- Floor of a small lab vehicle: carries every module, and must weigh 0.5 to 0.8 kg to keep the vehicle from tipping.
- Datum: middle of the top face, 12 mm above the ground; x rearward, y right. Underside at least 5 mm off the ground.
- Inside a shell of 182 x 101. Keep clear of wheels at |x| 47 to 87, |y| 31 to 49, and of their bearing noses at |x| 67, 19 mm across, which begin at |y| 30 and reach 1.5 mm below the datum. The rear wheels and noses rock 2° either way about a line along x, 20 mm above the datum.
- Modules with M3 threads in their feet: (±40, ±38.5); x -76.5 and -57.5, y ±23.5; x 51.3 and 82.7, y ±7.5. With M4: x -46 and -23, y -20.
- Modules held by M3 studs or screws from above: (-12, -17), (22, -31), (44, -22), (85.5, -25.5), (±15, 0), (25.15, -41), (31.65, -41), (-29.75, -37.5), (-23.25, -37.5), (±20, 38.5).
- A camera looks down at (0, 0), 20 mm wide; a 6 mm drain tube at (-50, 15.6) rides on the lift, its end 6 mm below the datum at rest and 3 mm above it when raised.
- Dew, ethanol. 150 a year.

Height allows 7 mm at most. Aluminium that thick would weigh about 0.25 kg, half of what is needed. Stainless 304 at 6 mm gives about 0.64 kg, leaves 6 mm above the ground and needs no coating against dew.

The outline is a cross: a spine of 180 x 57 mm and a middle of 91 x 99 mm. It fills the room between the wheels, 2.5 mm from their inner faces, 1.5 mm from the bearing noses and at least 1.5 mm from the treads. When the rear axle rocks, its wheels come within 1.6 mm and its noses within 0.7 mm.

A laser cuts outline and openings from flat plate, with no tool to pay for. Twelve M3 holes are tapped for what stands on top. The modules with threaded feet are screwed from below, through 3.4 and 4.5 mm holes, countersunk so that no head hangs toward the ground. The drain's hole is 10 mm, 2 mm clear round the tube.

CAD program (build123d, mm):

```python
"""Base. The origin is the middle of its underside, 6 mm below the brief's datum; z points up."""

from build123d import *

PORT_X = 28.4
PANE_T = 1
M3 = 3
M3_CLEAR = 3.4
M3_CSK = 6.8
M4_CLEAR = 4.5
M4_CSK = 9
SIDES = [(i, j) for i in (-1, 1) for j in (-1, 1)]
WHEEL_X = 67
MOTOR_Y = 34
AXLE_W = 25
AXLE_BACK = -17
AXLE_FACE = -4
AXLE_PITCH = 19
AXLE_MID = (AXLE_BACK + AXLE_FACE) / 2
AXLE_HOLES = [(i * AXLE_PITCH / 2, j * (MOTOR_Y + AXLE_MID)) for i, j in SIDES]
BASE_L, BASE_W, BASE_T, BASE_R, SPINE_W, MIDDLE_L, FLOOR_HOLE = 180, 99, 6, 2.5, 57, 91, 20
PILLAR_X = 40
PILLAR_Y = 38.5
PILLARS = [(i * PILLAR_X, j * PILLAR_Y) for i, j in SIDES]
TUNNEL = AXLE_W + 0.4
LEG_T = 6
LEG_Y = 7.5
BRIDGE_HOLES = [(i * (TUNNEL + LEG_T) / 2, j * LEG_Y) for i, j in SIDES]
PACK_Y = 14.5
CRADLE_HOLES = [(i * 20, 24) for i in (-1, 1)]
COIL_STAND = (-26.5, -45.5)
GUIDE_H = 10
STAGE_T = 12
UPRIGHT_T = 8
UPRIGHT_SCREWS = (-46, -23)
UPRIGHT_FACE = -STAGE_T / 2 - GUIDE_H
UPRIGHT_Y = UPRIGHT_FACE - UPRIGHT_T / 2
DRAIN_AT = (-50, 15.6)
DRAIN_WAY = 10
CAMERA_PITCH = 30
BOARD_HOLES = [(-12, -17), (22, -31), (44, -22), (85.5, -25.5)]
USB_Y = -49
FOOT_HOLES = [(i * 3.25, 8) for i in (-1, 1)]
PORT_HOLES, COIL_HOLES = [[(x + dx, y + dy) for dx, dy in FOOT_HOLES] for x, y in ((PORT_X, USB_Y), COIL_STAND)]
FLOOR_CAMERA_HOLES = [(i * CAMERA_PITCH / 2, 0) for i in (-1, 1)]
BASE_TAPPED = [*BOARD_HOLES, *FLOOR_CAMERA_HOLES, *PORT_HOLES, *COIL_HOLES, *[(x, y + PACK_Y) for x, y in CRADLE_HOLES]]
BASE_SUNK = [*PILLARS, *[(x + WHEEL_X, y) for x, y in BRIDGE_HOLES], *[(x - WHEEL_X, y) for x, y in AXLE_HOLES]]


def rounded(corners):
    """A face through corners (x, y) or (x, y, radius)."""
    with BuildSketch(mode=Mode.PRIVATE) as face:
        with BuildLine():
            Polyline([c[:2] for c in corners], close=True)
        make_face()
        for x, y, r in (c for c in corners if len(c) == 3):
            fillet(face.vertices().sort_by_distance((x, y, 0))[0], r)
    return face.sketch


def pane(corners, thickness=PANE_T):
    with BuildPart() as sheet:
        with BuildSketch():
            add(rounded(corners))
        extrude(amount=thickness)
    return sheet.part


def cross(length, width, arm_l, arm_w, radius):
    quarter = [(length / 2, width / 2), (arm_l / 2, width / 2), (arm_l / 2, arm_w / 2)]
    half = quarter + [(-x, y) for x, y in quarter[::-1]]
    return [(i * x, i * y, radius) for i in (1, -1) for x, y in half]


BASE = cross(BASE_L, SPINE_W, MIDDLE_L, BASE_W, BASE_R)

with BuildPart() as base:
    add(pane(BASE, BASE_T))
    Hole(FLOOR_HOLE / 2)
    with Locations(DRAIN_AT):
        Hole(DRAIN_WAY / 2)
    with Locations(*BASE_TAPPED):
        Hole(M3 / 2)
    with Locations(*[Location((x, y, 0), (180, 0, 0)) for x, y in BASE_SUNK]):
        CounterSinkHole(M3_CLEAR / 2, M3_CSK / 2, counter_sink_angle=90)
    with Locations(*[Location((x, UPRIGHT_Y, 0), (180, 0, 0)) for x in UPRIGHT_SCREWS]):
        CounterSinkHole(M4_CLEAR / 2, M4_CSK / 2, counter_sink_angle=90)

result = base.part
```
